Riders of a mobility robot step on this tread to board, and rest their feet on it while travelling outdoors. It lies on the level top edges of two upright struts, each 12.7 mm thick, with their middles 184.3 mm either side of the centre plane. Measured back from the struts' front ends, those edges are flat from 7 to 138 mm and then sweep upward. Leg guards begin 197.7 mm from the centre plane. The tread must take 1,000 N from one foot in the middle, show no sharp front edge to shins, and accept a bonded rubber mat. Five are needed a year.

One bent sheet gives both the tread and a blunt front. I use 6.35 mm 5052-H32, which bends without cracking at an inside radius of 9.5 mm.

The tread is 390 mm wide, leaving 2.7 mm to each leg guard, and 147 mm deep, ending 3 mm before the struts sweep up. Between the struts' middles, 1,000 N gives 1,000 × 369 / 4 = 92 Nm. The flat plate alone has a section modulus of 147 × 6.35² / 6 = 988 mm³, so the stress is about 93 MPa, under half of yield. The front turns down to a lip 45 mm high, which stiffens the edge that people step on first. Only the bend is round by itself, though: cut square, with no radius at all, the lip's lower edge and both its ends could cut a shin. So I round them to a radius of 2 mm, front and back. The rounds run on along the tread's sides, and leave a flat 386 mm wide for the mat. The free rear edge is softer and should be load-tested.

Four countersunk M5 screws go down into the struts, so their heads lie flush under the mat.

CAD program (build123d, mm):

```python
"""Footrest. x runs to the rear and z up, and y = 0 is the centre plane.
The struts' front ends are at x = -503, and their level top edges at z = 272."""

from build123d import *

CLEAR = {3: 3.4, 4: 4.5, 5: 5.5, 6: 6.6, 8: 9, 10: 11}
BEND = 1.5  # inner radius, in sheet thicknesses
QUARTER = 6.35
HALF_INCH = 12.7
STRUT_W = 178
FOOT_Z = 272
FOOT_X = (-515, -368)
FOOT_W = 205
FOOT_T = QUARTER
FOOT_LIP = 45
FOOT_SCREWS = (-478, -395)
FOOT_ROUND = 2  # radius of the lip's cut edges, for the sake of shins


def top(z):
    return Plane.XY.offset(z)


def countersunk(face, spots, m, depth):
    with Locations(*[face.location * Pos(*spot) for spot in spots]):
        CounterSinkHole(CLEAR[m] / 2, 1.12 * m, depth, counter_sink_angle=90)


def folded(path, thickness):
    """The section of bent sheet along the middle line `path`."""
    with BuildSketch(mode=Mode.PRIVATE) as section:
        with BuildLine() as line:
            FilletPolyline(*path, radius=(BEND + 0.5) * thickness)
        sides = [line.wire().offset_2d(thickness / 2, side=s, closed=False) for s in (Side.LEFT, Side.RIGHT)]
        ends = [min(((side @ k) for k in (0, 1)), key=lambda p: (p - Vector(end)).length) for end in (path[0], path[-1]) for side in sides]
        make_face([*sides[0].edges(), *sides[1].edges(), Edge.make_line(*ends[:2]), Edge.make_line(*ends[2:])])
    return section.face()


FOOT_PATH = [(FOOT_X[0] + FOOT_T / 2, FOOT_Z + FOOT_T - FOOT_LIP), (FOOT_X[0] + FOOT_T / 2, FOOT_Z + FOOT_T / 2), (FOOT_X[1], FOOT_Z + FOOT_T / 2)]
FOOT_SPOTS = [(x, s * (STRUT_W + HALF_INCH / 2)) for x in FOOT_SCREWS for s in (-1, 1)]

with BuildPart() as part:
    extrude(Plane.XZ * folded(FOOT_PATH, FOOT_T), FOOT_W - 10, both=True)
    # The lip's lower edge and its upright ends; the rounds run on round the bend and along the tread's sides
    fillet(part.edges().group_by(Axis.Z)[0] + part.edges().filter_by(Axis.Z).sort_by(Axis.X)[:4], FOOT_ROUND)
    countersunk(top(FOOT_Z + FOOT_T), FOOT_SPOTS, 5, FOOT_T)

result = part.part
```
